In a variable vacuum capacitor, a long bellows must stand partly inside the moving electrodes. This part holds the bellows' lower end there and ties the electrodes to the shaft that pulls them. Heights are from the face on which the bellows' end ring lies.

- The end ring is 54 mm across; the bellows above it is 74 mm across and must not rub.
- A tubular pull shaft, 27.94 mm across with a 14 mm bore, stands in the centre. Air fills its bore and the bellows, with vacuum all round, so nothing may leak through.
- The electrode plate has an 81 mm bore from 30 to 39 mm height.
- The opposite pole has a ring, 78 to 83.94 mm across, whose top comes up to -5 mm. Keep at least 1.5 mm from it at 30 kV.
- Load 450 N along the axis; 215 A rms.
- Furnace joints and a 450 °C bake.
- 1,000 a year.

A closed floor is the surest barrier between the air in the shaft and the vacuum, so the part is a cup without a centre hole. It is spun from 2 mm oxygen-free copper sheet, which leaves no seam to leak and carries the current.

The 78 mm bore clears the bellows by 2 mm a side. The inside corner radius is 4 mm, which spinning needs, and the outside one is 6 mm. That rounded corner passes the opposite ring at about 4 mm.

The neck and the shaft's seat are turned in one chucking, which keeps electrodes and shaft concentric. The neck is 80.94 mm across over the top 9 mm and ends in a shoulder against which the electrode plate sits. The seat is 28 mm across and 0.5 mm deep, enough to centre the shaft and leave 1.5 mm of floor. The shaft's end face is 459 mm², so 450 N loads the braze to about 1 MPa.

The model, in FreeCAD:

```python
"""Bellows cup. Lets the bellows reach down inside the cans; its floor is closed."""

import FreeCAD as App
import Part
from FreeCAD import Vector

BRAZE_GAP = 0.06
LOWER_RIM = 3
PLATE_T = 5
WELL = 10
LOWER_FACE = LOWER_RIM + WELL
CANS = 7
CAN_T = 0.5
CAN_HOLE = 84
END_GAP = 4
OVERLAP = 32
STACK = CANS * CAN_T
SPIGOT_H = 6
CAN_H = STACK + END_GAP + OVERLAP
FIXED_Z = LOWER_FACE + PLATE_T
MOVING_Z = FIXED_Z + 2 * CAN_H - OVERLAP
MOVING_T = 3
CUP_BORE, CUP_T, CUP_R, CUP_NECK, CUP_SEAT, CUP_Z = 78, 2, 4, 81, 0.5, 29
CUP_H = MOVING_Z + MOVING_T - CUP_Z
GUIDE_BORE = 28


def round_bottomed(d, low, high, radius):
    """A cylinder from low to high, with its bottom edge rounded."""
    body = Part.makeCylinder(d / 2, high - low, Vector(0, 0, low))
    bottom = [e for e in body.Edges if abs(e.CenterOfMass.z - low) < 0.01]
    return body.makeFillet(radius, bottom)


def spun_cup(bore, depth, wall, radius):
    """A cup of even wall, with the inside of its floor at z = 0."""
    d = bore + 2 * wall
    outside = round_bottomed(d, -wall, depth, radius + wall)
    inside = round_bottomed(bore, 0, depth, radius)
    return outside.cut(inside)


neck_z = CUP_H - MOVING_T - SPIGOT_H
neck = Part.makeCylinder(CAN_HOLE / 2, CUP_H - neck_z, Vector(0, 0, neck_z))
neck = neck.cut(Part.makeCylinder((CUP_NECK - BRAZE_GAP) / 2, CUP_H - neck_z, Vector(0, 0, neck_z)))
seat = Part.makeCylinder(GUIDE_BORE / 2, CUP_SEAT, Vector(0, 0, -CUP_SEAT))

piece = spun_cup(CUP_BORE, CUP_H, CUP_T, CUP_R)
piece = piece.cut(neck).cut(seat)

result = piece.removeSplitter()
Part.show(result)
```
